- Front cover of a humanoid's pelvis, seen close up by the public: smooth and white.
- Datum: midway between the two hip roll axes, at their height; x right, y forward, z up.
- Frame: four M3 threads on y = -16, at x = ±48.5, z = -2 and x = ±38, z = -17, reached from the front.
- Behind the cover: hip roll drives, 74 mm drums along y at x = ±97, z = 0, with their front ends at y = 9 and an 82 mm flange from y = -44 to -36. Their outer halves show from above and should be hidden. Between them, at x = 0, z = 15, stands the waist roll drive, a 74 mm drum that also ends at y = 9.
- Thighs: each fills x = 64 to 169 (mirrored on the left). Hanging, it reaches from 60 mm behind to 35 mm ahead of its hip axis, which runs along x at y = 0, z = -98. It swings forward 142 degrees and must not touch.
- Load: knocks and handling only.
- Removable for service; 50 a year.

The shape is doubly curved and only 50 are needed a year, so a mould wouldn't pay. I sinter it in PA12 with a 2 mm wall and paint it.

The thighs decide the outline. Raised by 142 degrees, each one sweeps into the cover's lower flank. The cover therefore narrows downward to a V, and a scoop on each side follows the raised thigh with 2 degrees to spare. The scoop has its own wall, so the cover stays closed there.

At the top it spreads to x = ±134 and covers most of both hip drives from the front. A 2 mm deck over the outer half of each drum, 1.5 mm above it, hides that half from above. It reaches x = ±134, level with the drum's side; at x = ±131 it would leave a 3 mm strip in sight. The flange stands 2.5 mm higher than the deck's underside, so the deck itself ends at y = -35, 1 mm ahead of the flange. A step at its back, with its underside at z = 42.5, covers the flange out to x = ±138 and back to y = -44. A plain deck would leave those last 9 mm open, and with the strip at the side about a quarter of the half would show. The top edge dips to z = 2 in the middle.

Four posts of 9.4 mm run from the wall back to the frame. The M3 screws sit deep inside them and clamp 3.5 mm, so the cover comes off from the front with one long key.

The part in CadQuery (millimetres):

```python
"""Pelvis front shell."""

import math
import cadquery as cq

CLEARANCE = {2: 2.4, 2.5: 2.9, 3: 3.4, 4: 4.5, 5: 5.5, 6: 6.6}
COUNTERBORE = {2: 4.3, 2.5: 5.1, 3: 6.1, 4: 7.6, 5: 9.2, 6: 10.7}


def outline(*corners):
    """A closed wire on XZ through corners (x, z, radius)."""
    points = [cq.Vector(u, v, 0) for u, v, _ in corners]
    path = cq.Workplane("XZ")
    for k, (here, corner) in enumerate(zip(points, corners)):
        radius = corner[2]
        back, on = (points[k - 1] - here).normalized(), (points[(k + 1) % len(points)] - here).normalized()
        half = back.getAngle(on) / 2
        leg = radius / math.tan(half)
        start, end = here + back * leg, here + on * leg
        middle = here + (back + on).normalized() * (radius / math.sin(half) - radius)
        path = path.lineTo(start.x, start.y) if k else path.moveTo(start.x, start.y)
        path = path.threePointArc((middle.x, middle.y), (end.x, end.y))
    return path.close()


def both_sides(*corners):
    """An outline from its +x half."""
    return outline(*corners, *((-c[0], *c[1:]) for c in reversed(corners) if c[0]))


SHELL_WALL = 2
BOSS = 9.4
SHELL_GRIP = 3.5


def section(z, x0, x1, y0, y1, n, mid):
    """The outline across Z at z: x0 to x1 wide at mid, y0 to y1 deep. n: 2 an ellipse, 3 full, 6 nearly square."""
    x, half, edges = (x0 + x1) / 2, (x1 - x0) / 2, []
    for high in (y1 - mid, y0 - mid):
        fine = []
        for k in range(401):
            t = k * math.pi / 400
            rise = abs(math.sin(t)) ** (2 / n) if 0 < k < 400 else 0
            across = math.copysign(abs(math.cos(t)) ** (2 / n), math.cos(t))
            fine.append(cq.Vector(x + half * across, mid + high * rise, z))
        run = [0.0]
        for a, b in zip(fine, fine[1:]):
            run.append(run[-1] + (b - a).Length)
        # points at even distances along the curve
        points = [fine[0]]
        for k in range(1, 12):
            s = run[-1] * k / 12
            i = max(j for j, r in enumerate(run) if r <= s)
            points.append(fine[i] + (fine[i + 1] - fine[i]) * ((s - run[i]) / (run[i + 1] - run[i])))
        points.append(fine[-1])
        speed = math.copysign(run[-1] / 12, high)
        ways = [cq.Vector(0, speed, 0), cq.Vector(0, -speed, 0)]
        edges.append(cq.Edge.makeSpline(points, tangents=ways, parameters=list(range(13)), scale=False))
    return cq.Wire.assembleEdges(edges)


def even(rows, count=20):
    """Rows at even steps, on curves that pass through the given ones and never overshoot them: a loft through uneven sections bulges."""
    steps = [math.hypot(b[0] - a[0], max(abs(v - u) for u, v in zip(a[1:5], b[1:5]))) for a, b in zip(rows, rows[1:])]
    rates = [[(v - u) / h for u, v in zip(a, b)] for a, b, h in zip(rows, rows[1:], steps)]
    slopes = [rates[0], *([2 * p * q / (p + q) if p * q > 0 else 0 for p, q in zip(a, b)] for a, b in zip(rates, rates[1:])), rates[-1]]
    out = []
    for i in range(count):
        s, k = i * sum(steps) / (count - 1), 0
        while k < len(steps) - 1 and s > steps[k]:
            s, k = s - steps[k], k + 1
        t, h = s / steps[k], steps[k]
        out.append([
            (1 + 2 * t) * (1 - t) ** 2 * a + t * (1 - t) ** 2 * h * p + t * t * (3 - 2 * t) * b + t * t * (t - 1) * h * q
            for a, b, p, q in zip(rows[k], rows[k + 1], slopes[k], slopes[k + 1])
        ])
    return out


def skin(rows, wall=0.0, past=1.0):
    """A smooth solid along Z through rows (z, x0, x1, y0, y1, fullness). With wall: the room inside, which runs past the open ends."""
    rows = [(*r, (r[3] + r[4]) / 2) for r in rows]
    if wall:
        inner = []
        for k, r in enumerate(rows):
            a, b = rows[max(k - 1, 0)], rows[min(k + 1, len(rows) - 1)]
            sides = [r[i] + wall * math.hypot(1, (b[i] - a[i]) / (b[0] - a[0])) * (1 if i % 2 else -1) for i in range(1, 5)]
            inner.append((r[0], *sides, *r[5:]))
        inner[0] = (inner[0][0] - past, *inner[0][1:])
        inner[-1] = (inner[-1][0] + past, *inner[-1][1:])
        rows = inner
    return cq.Workplane(obj=cq.Solid.makeLoft([section(*r) for r in even(rows)]))


HIP_X = 97
HIP_DROP = 98
HIP_BEND = 142
THIGH_TOP = cq.Vector(14, -10, -83)  # hip yaw, from hip pitch
PELVIS_FRONT = -16
PELVIS_POSTS = [(side * x, z) for side in (1, -1) for x, z in ((48.5, -2), (38, -17))]
PELVIS_FRONT_SKIN = ((-122, -60, 60, -20, 50, 2.5), (-70, -100, 100, -45, 64, 3), (-40, -120, 120, -54, 62, 3.5), (-8, -136, 136, -60, 51, 4.2), (20, -139, 139, -60, 48, 5), (44, -138, 138, -60, 47, 5))


def raised_thigh(side, grow=0):
    """The room that a thigh needs with the hip fully bent."""
    return (
        cq.Workplane("XY")
        .box(105 + 2 * grow, 95 + 2 * grow, 170)
        .edges("|Z")
        .fillet(34 + grow)
        .translate((side * 5.5, -2.5, -45))
        .translate((side * THIGH_TOP.x, THIGH_TOP.y, THIGH_TOP.z))
        .rotate((0, 0, 0), (1, 0, 0), HIP_BEND + 2)
        .translate((side * HIP_X, 0, -HIP_DROP))
    )


def posts(diameter, y, reach=110):
    """Cylinders towards +Y from y, one at each screw."""
    return cq.Workplane("XZ", origin=(0, y, 0)).pushPoints(PELVIS_POSTS).circle(diameter / 2).extrude(-reach)


def make_pelvis_front_shell():
    within = skin(PELVIS_FRONT_SKIN, SHELL_WALL / 2)
    shell = skin(PELVIS_FRONT_SKIN).cut(skin(PELVIS_FRONT_SKIN, SHELL_WALL))
    for side in (1, -1):  # a scoop for each thigh, and the V's flanks drawn in, for the hip's whole bend
        shell = shell.union(within.intersect(raised_thigh(side, SHELL_WALL))).cut(raised_thigh(side))
    shell = shell.intersect(
        both_sides((0, -120, 10), (43, -66, 30), (46, -28, 12), (122, -11, 16), (134, 42, 4), (78, 42, 10), (42, 2, 24)).extrude(500, both=True)
    )
    shell = shell.cut(cq.Workplane("XY").box(400, 120, 400).translate((0, -40, 0)))
    for side in (1, -1):  # decks over the hip roll drives, each with a riser and a step over the drive's flange
        deck = cq.Workplane("XY", origin=(side * 113.5, 22.5, 38.5)).rect(41, 115).extrude(SHELL_WALL)
        riser = cq.Workplane("XY", origin=(side * 115, SHELL_WALL / 2 - 35, 38.5)).rect(38, SHELL_WALL).extrude(4 + SHELL_WALL)
        step = (
            cq.Workplane("XY", origin=(side * 115.5, -38.5, 42.5))
            .rect(45, 9 + SHELL_WALL)
            .extrude(SHELL_WALL)
            .edges("|Z")
            .fillet(2)
        )
        shell = shell.union(within.intersect(deck)).union(riser).union(step)
    # posts from the shell's wall to its frame, with the M3 screws sunk in them
    shell = shell.union(within.intersect(posts(BOSS, PELVIS_FRONT)))
    return shell.cut(posts(COUNTERBORE[3], PELVIS_FRONT + SHELL_GRIP)).cut(posts(CLEARANCE[3], PELVIS_FRONT))


result = make_pelvis_front_shell()
```
